A robot vacuum needs a structural cover between its chassis and its faceplate. Origin: robot centre, at the chassis posts' tops; y forward, z up, mm.

1. Screws to posts at (±92,−45), (±92,0), (±92,44), (±64,86), (±45,−72), (±90,−78), (±25,−105), and at (±30,113) with z −11.
2. Carries a 127 wide handle, flat from y 107.5 to 147.5, underside z −5.5. It turns up 80° on 3 mm pins at y 126, z −2. Load 40 N.
3. Backs a domed faceplate, underside z 7.8 at the centre and 2.5 at radius 148. Holds its hooks at radius 148, ±47° and ±120° from straight ahead, z −4.
4. Holds panel hooks at (±66,−5) and (±66,72).
5. Clears buttons at (0,58) and (±36,58), lamps at (0,83) and (−33,83), and a camera board within x ±34, y −54 to −13. At the front it clears the bumper's turret, within x ±16 from y 146 forward, which comes 5 mm rearward with the bumper. At the rear it clears the faceplate's thumb scoop and the bin's release, which widen from x ±30 at y −140 to x ±42 at y −154.
6. Stops the bin's latch, 14 wide with its top at z −0.4, at y −136 when the bin is pulled rearward.
7. Guides 4 mm bumper pegs at (±158,24), 5 mm rearward.
8. 300,000 a year.

The cover is a large flat piece with many openings, so I mould it in PC-ABS, which is tough and stays flat. The deck is 2.5 mm thick. Three ring ribs and twelve spokes, 1.4 mm wide, rise to within 0.2 mm of the faceplate and back it when someone presses on it.

The handle lies in a pocket with a 2 mm floor, and two side cores form its 3.15 mm pin holes. Below the deck the pocket's outer sides lean in by 0.6°, which is 0.12 mm over their 11 mm, so that the straight pull releases them. Without draft these cores would have to form both sides whole. Raised, the handle's nose meets two stops 12 to 18 mm from the pivot. If the full 40 N pulls square to the handle at its 18.5 mm grip, each stop takes 40 × 18.5 / 15 / 2 = 25 N.

The pegs' openings are wide at the rear and narrow toward the front. The bumper can give to either side when pushed, and centres itself as it returns. A rib under the rear edge takes the bin's latch, and four catches take the faceplate's hooks.

The part in build123d (millimetres):

```python
"""Inner top. z = 0 is the ground under the robot, 75 below the chassis posts' tops."""

import math
from functools import cache
from build123d import *

SIDES = (1, -1)  # right, left
DRAFT = 0.6
ACROSS = Plane.YZ


def bearing(r, angle):
    """The place at a radius, so many degrees to the right of straight ahead."""
    return r * math.sin(math.radians(angle)), r * math.cos(math.radians(angle))


def step(start, length, angle):
    return start[0] + length * math.cos(math.radians(angle)), start[1] + length * math.sin(math.radians(angle))


def heading(a, b):
    return math.degrees(math.atan2(b[1] - a[1], b[0] - a[0]))


def both(*places):
    """Places on the right, then their mirror images."""
    return [(s * p[0], *p[1:]) for s in SIDES for p in places]


def either(*angles):
    return [s * a for s in SIDES for a in angles]


SMALL_CLEAR = 2.4
BUMPER_TRAVEL = 5
FACE_R, FACE_CROWN, FACE_SAG, FACE_T = 148, 85.3, 5.3, 2.5
PANEL_W = 66
PANEL_REAR = -65
PANEL_FRONT = 91.5
PANEL_CORNER = 46
COVE_W = 11
SCOOP_Y = -140
SCOOP_W = 30
BUTTON_Y = 58
BUTTON_X = 36
HANDLE_W = 63.5
HANDLE_PIVOT = (126, 73)
HANDLE_CHEEK = 4
HANDLE_LOW = 69.5
HANDLE_SWING = 80
HANDLE_STOP_X, HANDLE_HEEL, HANDLE_STOP_R = 25, 3, (12, 18)  # raised, the ribs under its nose bear on two stops so far from the pivot
LAMPS = [(0, 83), (-33, 83)]  # battery and radio
DECK, DECK_TOP, DECK_R, DECK_SEAT = 75, 77.5, 160, 76.7
DECK_SCREWS = both((92, -45), (92, 0), (92, 44), (64, 86), (45, -72), (90, -78), (25, -105))
POCKET_SCREWS = both((30, 113))
POCKET_FLOOR = 66
FACE_HOOKS, FACE_CATCH, PANEL_HOOKS = either(47, 120), 71, (-5, 72)
BUMPER_PEGS, BUMPER_PEG_D, BUMPER_SWAY = both((158, 24)), 4, 2.6
LATCH_RIB_Y, LATCH_RIB_LOW = -136, 72.8


def disc(d, at=(0, 0)):
    with BuildSketch() as sketch:
        with Locations(at):
            Circle(d / 2)
    return sketch.sketch


def poly(*corners):
    """A polygon; a third number rounds that corner."""
    with BuildSketch() as sketch:
        Polygon(*[c[:2] for c in corners], align=None)
        for c in corners:
            if len(c) > 2 and c[2]:
                fillet(sketch.vertices().sort_by_distance((*c[:2], 0))[0], c[2])
    return sketch.sketch


def rect(x0, x1, y0, y1, r=0):
    return poly((x0, y0, r), (x1, y0, r), (x1, y1, r), (x0, y1, r))


def tile(at, w, h, r=0):
    return rect(at[0] - w / 2, at[0] + w / 2, at[1] - h / 2, at[1] + h / 2, r)


def mirrored(*corners):
    """A polygon from the corners of its right half."""
    return poly(*corners, *[(-c[0], *c[1:]) for c in reversed(corners)])


def contour(*points):
    """A closed outline of lines; a point in a list of its own is passed on an arc."""
    points = [*points, points[0]]
    with BuildSketch() as sketch:
        with BuildLine():
            for k, (a, b) in enumerate(zip(points, points[1:])):
                if isinstance(b, list):
                    ThreePointArc(a, b[0], points[k + 2])
                elif not isinstance(a, list):
                    Line(a, b)
        make_face()
    return sketch.sketch


def sector(r0, r1, a0, a1):
    middle = (a0 + a1) / 2
    return contour(bearing(r0, a0), bearing(r1, a0), [bearing(r1, middle)], bearing(r1, a1), bearing(r0, a1), [bearing(r0, middle)])


def band(*rounds, grow=0):
    """The outline of a band drawn round circles (place, radius), which are listed counter-clockwise."""
    rounds, points = [(at, r + grow) for at, r in rounds], []
    sides = [heading(a, b) - math.degrees(math.acos((p - q) / math.dist(a, b))) for (a, p), (b, q) in zip(rounds, rounds[1:] + rounds[:1])]
    for (at, r), start, end in zip(rounds, sides[-1:] + sides[:-1], sides):
        points += [step(at, r, start), [step(at, r, start + (end - start) % 360 / 2)], step(at, r, end)]
    return contour(*points)


def facing(r, angle, z=0):
    """The place at a bearing, with its y pointing outward."""
    return Location((*bearing(r, angle), z), -angle)


def drawn(sketch, z0, z1, draft=DRAFT, on=Plane.XY):
    """A sketch at z0, extruded to z1 with its sides leaning in by the draft."""
    solids = [Solid.extrude(Pos(0, 0, z0) * face, (0, 0, z1 - z0)) for face in sketch.faces()]
    if draft:
        neutral = Plane((0, 0, z0), z_dir=(0, 0, z1 - z0))
        solids = [s.draft([f for f in s.faces() if abs(f.normal_at().Z) < 0.5], neutral, draft) for s in solids]
    return Compound([on.location * s for s in solids])


def pad(sketches, z0, z1, draft=DRAFT, on=Plane.XY, mode=Mode.ADD):
    add([solid for sketch in (sketches if isinstance(sketches, list) else [sketches]) for solid in drawn(sketch, z0, z1, draft, on).solids()], mode=mode)


def pocket(sketches, z0, z1, draft=DRAFT, on=Plane.XY):
    pad(sketches, z0, z1, draft, on, Mode.SUBTRACT)


def holes(places, d, mouth, end, on=Plane.XY):
    pocket([disc(d, at) for at in places], mouth, end, 0, on)


def spun(*points, at=(0, 0)):
    """A profile in (radius, height), revolved about z; the seam lies at the rear."""
    return Location((*at, 0), -90) * Solid.revolve(Plane.XZ * contour(*points).face(), 360, Axis.Z)


def dome(r, crown=FACE_CROWN, sag=FACE_SAG):
    return crown - sag * (r / FACE_R) ** 2


def under_dome(crown=FACE_CROWN, sag=FACE_SAG, low=60):
    """All that lies under a domed face."""
    return spun((0, low), (170, low), (170, dome(170, crown, sag)), [(85, dome(85, crown, sag))], (0, crown))


def panel_outline(grow=0, front=PANEL_FRONT):
    return mirrored((PANEL_W + grow, PANEL_REAR - grow, PANEL_CORNER + grow), (PANEL_W + grow, front))


@cache
def make_inner_top():
    wall, rear = HANDLE_W + 0.4, PANEL_FRONT + 0.3
    lean = math.radians(HANDLE_SWING)
    ledge_end = HANDLE_PIVOT[0] - (HANDLE_PIVOT[1] - HANDLE_LOW) * (1 - math.cos(lean)) / math.sin(lean) - 1
    near, far = [step(step(HANDLE_PIVOT, HANDLE_HEEL, 90 - HANDLE_SWING), r, -HANDLE_SWING) for r in HANDLE_STOP_R]
    stop = poly((108, POCKET_FLOOR - 1), (108, POCKET_FLOOR - 2), (far[0] - 4, far[1]), far, near, (HANDLE_PIVOT[0], POCKET_FLOOR - 1))
    outside = poly((rear, 81), (rear, DECK - 1), (98.8, POCKET_FLOOR - 2), (135, POCKET_FLOOR - 2), (135, 81))
    inside = poly((rear + 1.2, 82), (rear + 2, DECK - 0.4), (100, POCKET_FLOOR), (140, POCKET_FLOOR), (140, 82))
    with BuildPart() as top:
        pad([disc(2 * DECK_R), *[sector(150, 166, s * 74, s * 88) for s in SIDES]], DECK, DECK_TOP, 0)
        # ribs under the faceplate: three rings and spokes between them
        ribs = [disc(2 * r + 1.4) - disc(2 * r - 1.4) for r in (86, 112, 130)] + [facing(108, a) * tile((0, 0), 1.4, 44) for a in either(55, 72, 104, 140, 158, 175)]
        clear = [panel_outline(COVE_W + 1, 170), *[disc(9, at) for at in DECK_SCREWS]]
        for rib in ribs:
            add(drawn(rib - clear, DECK + 1, 84, 0) & under_dome(FACE_CROWN - FACE_T - 0.2))
        # the handle's pocket, the ledges on which it lies, and the stops that its nose meets when it is raised
        # the pocket's outer sides have draft from the deck down
        add(drawn(outside, -wall - 2, wall + 2, 0, ACROSS) & drawn(rect(-wall - 2.05, wall + 2.05, 80, 133), 81, 60) & under_dome(FACE_CROWN - 0.6))
        add(drawn(inside, -wall - 1, wall + 1, 0, ACROSS) & drawn(rect(-wall - 0.15, wall + 0.15, 80, 150), 82, 60), mode=Mode.SUBTRACT)
        pocket((disc(2 * FACE_R + 3) & rect(-wall, wall, 123.5, 170)) + rect(-20, 20, 140, 170), 60, 82, 0)
        pad([rect(s * (HANDLE_W - HANDLE_CHEEK + 1), s * (wall + 0.5), 112, ledge_end) for s in SIDES], POCKET_FLOOR - 1, HANDLE_LOW, 0)
        add([drawn(stop, x - 2, x + 2, 0, ACROSS) & drawn(tile((x, 120), 2.8, 40), POCKET_FLOOR, 50, 0.5) for x in either(HANDLE_STOP_X)])
        holes([HANDLE_PIVOT], 3.15, -75, 75, ACROSS)
        # catches for the faceplate's hooks and for the bin's latch
        pad([facing(FACE_R + 1, a) * tile((0, 0), 11, 2) for a in FACE_HOOKS], DECK + 1, FACE_CATCH, 0)
        pocket([facing(FACE_R - 1.3, a) * tile((0, 0), 8.6, 2.6) for a in FACE_HOOKS], 60, 80, 0)
        pad(rect(-8, 8, LATCH_RIB_Y - 2, LATCH_RIB_Y), DECK + 1, LATCH_RIB_LOW, 0)
        # openings: camera, buttons, lamps, the panel's hooks, the bin release
        pocket([rect(-37, 37, -57, 9, 6), disc(16, (0, BUTTON_Y)), *[disc(14, at) for at in both((BUTTON_X, BUTTON_Y))], *[disc(6, at) for at in LAMPS], *[tile((s * (PANEL_W - 1), y), 2.1, 6.6) for s in SIDES for y in PANEL_HOOKS]], 70, 84, 0)
        pocket(mirrored((SCOOP_W + 2, SCOOP_Y + 2), (54, -162)), 70, 84, 0)
        # the pegs' openings narrow toward the front: the bumper gives to either side, and centres itself
        r, back = BUMPER_PEG_D / 2 + 0.05, BUMPER_TRAVEL + 0.5
        pocket([band(((x, y), r), ((x - BUMPER_SWAY, y - back), r), ((x + BUMPER_SWAY, y - back), r)) for x, y in BUMPER_PEGS], 70, 84, 0)
        holes(DECK_SCREWS, 4.8, 84, DECK_SEAT)
        holes(DECK_SCREWS + POCKET_SCREWS, SMALL_CLEAR, 60, 80)
    return top.part


result = make_inner_top()
```
